Four swivel joints of a wearable frame each turn on one of these axles, with the wearer supplying the motion. Measure z from the seam between the two nylon halves.

- The lower half holds the axle still in a reamed 12 mm seat, 22 deep, with a 3 mm cross pin at z = −13.
- The upper half turns on two dry plastic bushes of 12 mm bore. The outer bush's flange ends at z = 24.
- An M6 × 12 screw and a 1.6 mm washer close the joint. They must clamp only the axle and leave 0.4 mm of end play.
- Worst tilting moment at the seam: 26 N m.
- Rain and sand, no grease, and as light as possible.
- 160 a year.

End play fixes the top at z = 24.4, so the washer lands on metal and the joint stays free however tight the screw is. With the 22 mm seat, the length is 46.4.

The shank is 11.95 in diameter, for 0.05 play in the bushes. A 5 mm bore runs right through and is tapped M6 for 14 mm; the screw uses 10.4 of that. At the seam the hollow section has a modulus of 162 mm³, so 26 N m gives 160 MPa. That is far below the yield of 7075-T6, and the axle weighs 12 g, about a third of a steel one.

It is turned, drilled and tapped from bar in one set-up, then cross-drilled in a jig. Hard anodising gives the dry bushes a wear-resistant surface. Both ends have 0.4 chamfers for assembly.

CAD program (FreeCAD, mm):

```python
"""Stout axle."""

import math
import FreeCAD as App
import Part
from FreeCAD import Vector

GAP = 1
END_PLAY = 0.4
AXLE_PLAY, AXLE_BORE, AXLE_THREAD, AXLE_EDGE = 0.05, 5, 14, 0.4
AXLE_PIN = 13
AXLE_PIN_D = 3

BUSH_BORE = 12
SEAT = 22  # its depth in the half that holds it
TOP = 23  # the far face of the half that turns on it
BEYOND = GAP + END_PLAY  # from there to its washer


def turned(profile):
    """Revolves an outline of (radius, z)."""
    points = [Vector(r, 0, z) for r, z in profile]
    face = Part.Face(Part.makePolygon(points + points[:1]))
    return face.revolve(Vector(0, 0, 0), Vector(0, 0, 1), 360)


def bore(d, mouth, end, lead):
    """A hole with a lead-in at its mouth."""
    r, way = d / 2, math.copysign(1, end - mouth)
    return turned([(0, mouth), (r + lead, mouth), (r, mouth + way * lead), (r, end), (0, end)])


def axle(d, foot, end):
    """A shank that is drilled through, and tapped M6 at its upper end."""
    r, hole = d / 2, AXLE_BORE / 2
    shank = turned([(hole, foot), (r - AXLE_EDGE, foot), (r, foot + AXLE_EDGE), (r, end - AXLE_EDGE), (r - AXLE_EDGE, end), (hole, end)])
    return shank.cut(bore(6, end, end - AXLE_THREAD, lead=0.2))


d = BUSH_BORE - AXLE_PLAY

part = axle(d, -SEAT, TOP + BEYOND)
pin = Part.makeCylinder(AXLE_PIN_D / 2, 2 * d, Vector(-d, 0, -AXLE_PIN), Vector(1, 0, 0))

result = part.cut(pin)
Part.show(result)
```
